This cover closes the three arc chambers of an indoor 480 V, 100 A switch. Sizes in mm from the rotor's axis at the middle pole. The axis lies in the base's rim, on which the cover sits.

- Base: 125 wide, from 21 below to 92 above; poles at 44. Screw holes 26 below (17 right, 27 left) and 97 above (22 each side).
- Rotor journals: 18 diameter, half in the base.
- Blades: tip radius 63.3, open at 50° from upright; stop them 2° later.
- Chutes: up to 30.4 wide, 41 to 73 above, 56.3 forward; hold them in.
- Springs on the upper contacts end 68 above, 3 to 13 behind the rim; keep them on.
- Below, no finger may enter over the deck, 26 behind the rim; screws there stand 5 high.
- Gas must avoid the conduit hole overhead, which ends 6 forward.
- Door: 65 forward.
- 3,000 a year.

One moulding can do all these jobs if every feature draws straight out toward the rim. PBT with 30% glass is stiff and insulates. It must be a flame-retardant grade, UL 94 V-0, since the plain one burns on once lit. Outer walls are 2.3 to 2.5 mm with 1° of draft.

- **Bearings:** half-bores of 18.3 mm in the walls close over the journals.
- **Chutes:** the roof's inside is 56.5 mm forward, 0.2 mm clear of them.
- **Blade stop:** a rib hangs 7.4 mm below the roof and meets the blades' edges.
- **Fins:** one above each chute divides the gas. Its foot reaches 9 mm behind the rim and stands 6 mm from the spring, which therefore can't slide off.
- **Vents:** four slots per pole, about 2 mm wide, cut the top wall's front edge. They begin 37 mm forward, 31 mm clear of the conduit hole.
- **Skirts:** three, 30 mm wide, reach down to 7 mm from the deck, over the 5 mm screws but too low for a finger.

CAD program (CadQuery, mm):

```python
"""Arc cover. Closes the chambers and the rotor's bearings.

X runs to the right, Y up and Z forward. The rotor's axis at the middle pole, the brief's datum, lies at (20.5, 339, 51).
But names ending in _X, and the x of PIVOT and rest, are measured forward, and names ending in _Z or _ZS upward.
"""

import math

import cadquery as cq

WIDTH = 215
CENTRE = 20.5  # X of the middle pole
PIVOT, POLE_PITCH, DRAFT = cq.Vector(51, 339), 44, 0.5
POLES = [CENTRE + POLE_PITCH * i for i in (1, 0, -1)]
BARRIERS = [CENTRE + POLE_PITCH * i for i in (0.5, -0.5)]
DECK = 25
DECK_T = 4.5
BASE_HALF = 62.5
CELL_ZS, COVER_TOP, COVER_T, VENT_X, VENT_W = (318, 431), 110, 2.5, 88, 2
COVER_SCREWS = [(y + aside, z) for y in BARRIERS for aside, z in ((-5, CELL_ZS[0] - 5), (0, CELL_ZS[1] + 5))]
CLIP_T = 1.5
HAIRPIN_H = 19
FIXED_X = DECK - DECK_T - CLIP_T
BLADE_W = 16
BLADE_L = 63
JOURNAL_D = 18
ARC_L = 26
ARC_Z = 399
ROTOR_TRAVEL = 50
ROTOR_ANGLE = 90 - ROTOR_TRAVEL


def turned(point, angle):
    (x, y), a = point, math.radians(angle)
    return cq.Vector(x * math.cos(a) - y * math.sin(a), x * math.sin(a) + y * math.cos(a))


def level(z):
    return cq.Workplane("XY", origin=(0, 0, z))


def cells(wall, left=CENTRE + BASE_HALF, right=CENTRE - BASE_HALF, barriers=BARRIERS):
    """The three pole chambers between walls of that thickness."""
    edges = [left - wall / 2, *barriers, right + wall / 2]
    return [(low + wall / 2, high - wall / 2) for high, low in zip(edges, edges[1:])]


def cover_envelope():
    low, high = CELL_ZS
    return (
        level(PIVOT.x)
        .center(CENTRE, (low + high) / 2)
        .rect(2 * (BASE_HALF - 0.2), high - low)
        .extrude(COVER_TOP - PIVOT.x, taper=2 * DRAFT)
        .edges("not <Z")
        .fillet(COVER_T)
    )


def arc_vents():
    """Narrow slots at the cover's front edge, away from the conduit and its cables."""
    return (
        level(COVER_TOP + 1)
        .pushPoints([(y + s * aside, CELL_ZS[1]) for y in POLES for aside in (4.5, 10) for s in (1, -1)])
        .rect(VENT_W + 0.4, 10)
        .extrude(VENT_X - COVER_TOP - 1, taper=2 * DRAFT)
    )


(low, high), fin = CELL_ZS, ARC_Z + ARC_L / 2 + 0.5
rest = PIVOT + turned((BLADE_L - 7, -BLADE_W / 2), ROTOR_ANGLE - 2)

cover = cover_envelope().union(level(PIVOT.x).pushPoints(COVER_SCREWS).rect(10, 12).extrude(3))

for start, end in cells(COVER_T):
    chamber = (
        level(PIVOT.x)
        .center((start + end) / 2, (low + high) / 2)
        .rect(end - start, high - low - 2 * COVER_T)
        .extrude(COVER_TOP - COVER_T - PIVOT.x, taper=2 * DRAFT)
        .edges("not <Z")
        .fillet(1)
    )
    cover = cover.cut(chamber)

# skirts keep fingers out
skirts = (
    level(PIVOT.x)
    .pushPoints([(y, low + COVER_T / 2) for y in POLES])
    .rect(30, COVER_T)
    .extrude(DECK + 7 - PIVOT.x, taper=DRAFT)
)
cover = cover.union(skirts)

# stops the blades just past open
stop = (
    level(COVER_TOP - 1)
    .center(CENTRE, rest.y - COVER_T / 2)
    .rect(2 * BASE_HALF - 4, COVER_T)
    .extrude(rest.x - COVER_TOP + 1, taper=DRAFT)
)
cover = cover.union(stop)

# fins split the gas and keep the hairpins on
for top, bottom, thick, ends in (
    (COVER_TOP - 1, PIVOT.x, 3, (fin, high - 1.5)),
    (PIVOT.x, FIXED_X + HAIRPIN_H + 4, 1.9, (fin + 0.6, fin + 8)),
):
    fins = (
        level(top)
        .pushPoints([(y, sum(ends) / 2) for y in POLES])
        .rect(thick, ends[1] - ends[0])
        .extrude(bottom - top, taper=DRAFT)
    )
    cover = cover.union(fins)

journal = (
    cq.Workplane("YZ", origin=(0, PIVOT.y, PIVOT.x))
    .circle(JOURNAL_D / 2 + 0.15)
    .extrude(WIDTH / 2, both=True)
)
screw_holes = level(PIVOT.x).pushPoints(COVER_SCREWS).circle(2.25).extrude(3)

result = cover.cut(arc_vents()).cut(journal).cut(screw_holes)
```
